Design the piece that guides a drone's slide-in battery and carries the main board above it. Datum in mm: x from centreline, y aft, z up.

- Battery: 33 wide, inner end at y -5, top z 24.7, entering from aft. Its 11-wide latch stands above it from y 17 aft. A hard stop pushes it forward with 5 N.
- Lower shell: floor z 11.7; screw bosses at (±18.9, -2) and (±18.9, 20), tops z 25; 1.1-wide locating ribs at y 5 and 13, from x ±19 outward, up to z 26.5. A 1.2 x 4.6 pin at (0, -9.5) reaches z 14.2.
- Board: underside z 29.2, 1.4 mm screws at (±14.8, -19) and (±14.4, 41.5). Plugs are pushed down at x ±14.8, y 1.5 and 25.5.
- Two contact blades hang from the board at x ±4: 0.8 thick, shanks 4.6 long centred on y -9.5, down to z 14.8; tongues 3 high at z 19 run aft to y 1.5. Keep most plugging force off their solder.

The board needs cooling air. 100,000 a year.

One ABS moulding can do all of this: a flat roof 1.2 mm thick at z 25, with the battery's features below and the board's above.

Guide ribs 1 mm thick hang down to z 18.5, with about 0.2 mm free each side of the battery. Two end stops at y -5.1 take the 5 N push, so the contacts do not.

Between the stops hangs a holder reaching z 12.2. Its pocket is 4.76 mm long at the foot for the 4.6 mm shanks and backs the blades against push and pull. Tapered slots, 1.04 mm wide at the bottom, steady the tongues sideways, and the shell's pin enters the holder's foot.

Above the roof, four bosses 3 mm high take the board's screws. Two more props at (±16.7, 13.5) support it between the plug positions. Slots 1.3 mm wide fit over the shell's ribs and locate the tunnel before its four screws go in.

Windows in the roof let air reach the board, and a long slot clears the latch.

CAD program (FreeCAD, mm):

```python
"""Battery tunnel."""

import math
import FreeCAD as App
import Part
from FreeCAD import Vector

WALL = 1.2
DRAFT, SHUT_OFF = math.tan(math.radians(1)), math.tan(math.radians(3))  # of walls, and of edges at which the mould's halves meet
ROOT_FILLET = 0.4
PILOT_D = 1.1
CLEAR_D = 1.6
BOSS_D = 3.4
CHIN_Z = 13.5
REAR_SEAM = 25
LIP_Y = (5, 13)
SLIDE_GAP = 0.2
PACK_HALF = 16.5
PACK_Y = (-5, 66)
LATCH_W = 11
LATCH_Y = (17, 33, 65.5)
CONTACT_X, CONTACT_T, CONTACT_W, CONTACT_Y, CONTACT_Z, CONTACT_TIP = 4, 0.8, 3, -9.5, 19, 1.5
CONTACT_SHANK = 4.6
HOLDER_HALF = 5.3
HOLDER_Z = 12.2
TUNNEL_Y, TUNNEL_SCREWS = (-21.5, 50), [(18.9, -2), (18.9, 20)]
BOARD_Z = 29.2
BOARD_SCREWS = [(14.8, -19), (-14.8, -19), (14.4, 41.5), (-14.4, 41.5)]
BOARD_REST = (16.7, 13.5)
SIDES = (1, -1)


def flipped(points, side):
    return [(side * x, y) for x, y in points[::side]]


def rect(x0, x1, y0, y1):
    return [(x0, y0), (x1, y0), (x1, y1), (x0, y1)]


def centred(x, y, w, h):
    return rect(x - w / 2, x + w / 2, y - h / 2, y + h / 2)


def inset(points, d):
    """An anticlockwise outline moved inward by d."""
    moved = []
    for a, b, c in zip([points[-1], *points], points, [*points[1:], points[0]]):
        u = Vector(b[0] - a[0], b[1] - a[1], 0).normalize()
        v = Vector(c[0] - b[0], c[1] - b[1], 0).normalize()
        k = d / (1 + u.dot(v))
        moved.append((b[0] - k * (u.y + v.y), b[1] + k * (u.x + v.x)))
    return moved


def ring(points, z):
    return Part.makePolygon([Vector(x, y, z) for x, y in [*points, points[0]]])


def tower(points, *levels):
    """An outline carried through levels (z, inset)."""
    return Part.makeLoft([ring(inset(points, d), z) for z, d in levels], True, True)


def prism(points, z0, z1, r=0):
    """An upright block; r rounds its corners."""
    block = Part.Face(ring(points, z0)).extrude(Vector(0, 0, z1 - z0))
    if r:
        block = block.makeFillet(r, [e for e in block.Edges if e.BoundBox.ZLength > (z1 - z0) / 2])
    return block


def rib(points, root, tip):
    """A drafted rib or pocket with this outline at its tip."""
    return tower(points, (root, -abs(tip - root) * DRAFT / 1.5), (tip, 0))


def opening(points, root, tip):
    """A notch with this outline at its tip. Its sides lean, so that the mould's halves can shut on them."""
    return tower(points, (root, -abs(tip - root) * SHUT_OFF), (tip, 0))


def cone(at, z0, z1, d0, d1):
    return Part.makeCone(d0 / 2, d1 / 2, abs(z1 - z0), Vector(at[0], at[1], z0), Vector(0, 0, z1 - z0))


def pin(at, z0, z1, d):
    return Part.makeCylinder(d / 2, z1 - z0, Vector(at[0], at[1], z0))


def peg(at, root, tip, d):
    """A drafted boss or bore, d across at its tip."""
    return cone(at, root, tip, d + 1.5 * abs(tip - root) * DRAFT, d)


def holder_ways():
    """The pocket for the shanks of both contact blades, and a tapered slot for each tongue."""
    top, aft = REAR_SEAM + WALL, CONTACT_Y + CONTACT_SHANK / 2
    slots = [opening(centred(side * CONTACT_X, aft + 0.5, CONTACT_T + 0.24, 3), top, CONTACT_Z - CONTACT_W / 2 - 0.4) for side in SIDES]
    return [rib(centred(0, CONTACT_Y, 2 * HOLDER_HALF, CONTACT_SHANK + 0.16), top, HOLDER_Z), *slots]


inner, roof = PACK_HALF + SLIDE_GAP, REAR_SEAM + WALL
tunnel = prism(rect(-inner - 1.7, inner + 1.7, *TUNNEL_Y), REAR_SEAM, roof, 1)
# the holder takes the plugging force off the blades' solder, both ways
ribs = [rib(centred(0, CONTACT_Y, 2 * (HOLDER_HALF + WALL), CONTACT_SHANK + 0.16 + 2 * WALL), REAR_SEAM, HOLDER_Z)]
for side in SIDES:
    for y0, y1 in ((1, 17), (23, TUNNEL_Y[1] - 1.5)):  # guides
        ribs.append(rib(flipped(rect(inner + 0.05, inner + 1.05, y0, y1), side), REAR_SEAM, CHIN_Z + 5))
    ribs.append(rib(flipped(rect(HOLDER_HALF + 0.7, 15.5, PACK_Y[0] - 1.5, PACK_Y[0] - 0.1), side), REAR_SEAM, CHIN_Z + 5))  # end stops
tunnel = tunnel.multiFuse(ribs).removeSplitter()

# the roots of the ribs: all edges on the plate's underside but its outline
roots = [e for e in tunnel.Edges
         if abs(e.CenterOfMass.z - REAR_SEAM) < 0.01
         and abs(e.CenterOfMass.x) < inner + 1.5
         and TUNNEL_Y[0] + 1 < e.CenterOfMass.y < TUNNEL_Y[1] - 1]
tunnel = tunnel.makeFillet(ROOT_FILLET, roots)

for side in SIDES:
    for x, y in TUNNEL_SCREWS:
        tunnel = tunnel.fuse(prism(centred(side * (x - 1), y, 4.8, 4.4), REAR_SEAM, roof, 1)).removeSplitter()
        tunnel = tunnel.cut(pin((side * x, y), REAR_SEAM, roof, CLEAR_D))
    # a comb for the lower shell's ribs
    tunnel = tunnel.fuse(prism(flipped(rect(inner, 20.4, LIP_Y[0] - 2.2, LIP_Y[1] + 2.2), side), REAR_SEAM, roof, 0.6)).removeSplitter()
    tunnel = tunnel.cut([tower(flipped(rect(18.9, 22, y - 0.65, y + 0.65), side), (REAR_SEAM, -0.3), (REAR_SEAM + 0.4, 0), (roof, 0)) for y in LIP_Y])
    tunnel = tunnel.fuse(peg((side * BOARD_REST[0], BOARD_REST[1]), roof, BOARD_Z, 2.2))  # props the board while the plugs are pushed in
for at in BOARD_SCREWS:
    tunnel = tunnel.fuse(peg(at, roof, BOARD_Z, BOSS_D))
    tunnel = tunnel.cut([pin(at, REAR_SEAM, BOARD_Z, PILOT_D), cone(at, BOARD_Z, BOARD_Z - 0.3, PILOT_D + 0.4, PILOT_D)])
tunnel = tunnel.cut([*holder_ways(), prism(rect(-HOLDER_HALF, HOLDER_HALF, PACK_Y[0] - 0.4, CONTACT_TIP + 1), REAR_SEAM, roof)])
tunnel = tunnel.cut([prism(rect(-13, 13, 5, LATCH_Y[0] - 4), REAR_SEAM, roof, 2), prism(rect(-11, 11, -30, CONTACT_Y - 7), REAR_SEAM, roof, 2)])  # cooling windows
tunnel = tunnel.cut([prism(flipped(rect(9.5, 15, y0, y1), side), REAR_SEAM, roof, 1.5) for side in SIDES for y0, y1 in ((-15, -8), (-3, 2.5), (18, 36))])
tunnel = tunnel.cut(prism(rect(-LATCH_W / 2 - 1, LATCH_W / 2 + 1, LATCH_Y[0] - 1, 60), REAR_SEAM, roof, 1))  # way for the latch

result = tunnel.removeSplitter()
Part.show(result)
```
